The work table of a benchtop welding positioner, sold as 315 mm across with a 65 mm through hole, holds 30 kg level or 20 kg upright. It mounts on a spindle flange 112 mm across, with a pilot of 74.9 mm standing 3 mm high and four M6 threads on a 95 mm circle, and nothing may stand above its face. It must take chucks with three M8 screws at 120 degrees on any circle from 132 to 228 mm, while a brush rubs on its back from radius 126 to 156 mm and draws off up to 300 A; 600 are needed a year.

Chuck, brush and spindle each want their own ring of the plate. The spindle's screws are at radius 47.5 mm, the three chuck slots run from 60 to 120 mm, and the outer band on the back stays whole for the brush.

S235 carries the current, takes tack welds and costs little. A laser-cut disc is turned on both sides to 10 mm, because the brush needs a smooth, true back. Taken as a strip 150 mm wide and 101 mm long, it bends some 0.04 mm beyond the flange with 300 N at the rim.

The slots are 12 mm wide with round ends, whose centres lie on the 132 and 228 mm circles. The M6 heads sink into 6.5 mm counterbores, 0.5 mm below the face, with 3.5 mm of plate left under them. A recess 75 mm wide and 3.3 mm deep fits over the pilot without touching its end. Shallow grooves at 100, 180 and 260 mm help to centre the work by eye.

CAD program (build123d, mm):

```python
"""Faceplate. The face lies on z = 0. The slots take the M8 screws of the KD-125, 200 and 300 chucks."""

from math import cos, radians, sin
from build123d import *

CLEAR = {3: 3.4, 4: 4.5, 5: 5.5, 6: 6.6, 8: 9.0}
COUNTERBORE = {5: 9.5, 6: 11}


def polar(r, angle, centre=(0, 0)):
    return (centre[0] + r * cos(radians(angle)), centre[1] + r * sin(radians(angle)))


def ring_of(pcd, count, start=0):
    return [polar(pcd / 2, start + 360 * k / count) for k in range(count)]


PLATE_D = 315
PLATE_T = 10
BORE = 65
SLOTS = 3
SLOT_W = 12
SLOT_FROM = 60
SLOT_TO = 120
GROOVES, GROOVE_DEPTH = (100, 180, 260), 0.5
PLATE_PCD = 95
SCREW_SINK = 6.5
PLATE_SCREWS = ring_of(PLATE_PCD, 4)
PLATE_PILOT = 75
PLATE_PILOT_H = 3
FACEPLATE = [(PLATE_PILOT, -PLATE_T, 0.6), (PLATE_D, -PLATE_T, 0.8), (PLATE_D, 0, 0.8), (BORE, 0, 0.5),
             (BORE, PLATE_PILOT_H + 0.3 - PLATE_T), (PLATE_PILOT, PLATE_PILOT_H + 0.3 - PLATE_T)]


def corners(outline):
    """A turned outline as (radius, z) points, with its chamfers."""
    plain = [Vector(p[0] / 2, p[1]) for p in outline]
    points = []
    for k, (p, given) in enumerate(zip(plain, outline)):
        size = given[2] if len(given) > 2 else 0
        points += [p + (q - p).normalized() * size for q in (plain[k - 1], plain[(k + 1) % len(plain)])] if size else [p]
    return [(p.X, p.Y) for p in points]


def turned(outline, mode=Mode.ADD):
    with BuildSketch(Plane.XZ) as section:
        Polygon(*corners(outline), align=None)
    revolve(section.sketch, Axis.Z, mode=mode)


def disc(d, start, end, at=((0, 0),), plane=Plane.XY, mode=Mode.ADD):
    with BuildSketch(plane.offset(start)) as circles:
        with Locations(*at):
            Circle(d / 2)
    extrude(circles.sketch, end - start, dir=plane.z_dir, mode=mode)


def holes(d, start, end, at=((0, 0),), plane=Plane.XY):
    disc(d, start, end, at, plane, Mode.SUBTRACT)


with BuildPart() as plate:
    turned(FACEPLATE)
    for d in GROOVES:
        turned([(d - 2 * GROOVE_DEPTH, 0), (d, -GROOVE_DEPTH), (d + 2 * GROOVE_DEPTH, 0)], Mode.SUBTRACT)
    with BuildSketch():
        with PolarLocations((SLOT_FROM + SLOT_TO) / 2, SLOTS):
            SlotOverall(SLOT_TO - SLOT_FROM, SLOT_W)
    extrude(amount=-PLATE_T, mode=Mode.SUBTRACT)
    holes(CLEAR[6], -PLATE_T, 0, PLATE_SCREWS)
    holes(COUNTERBORE[6], -SCREW_SINK, 0, PLATE_SCREWS)

result = plate.part
```
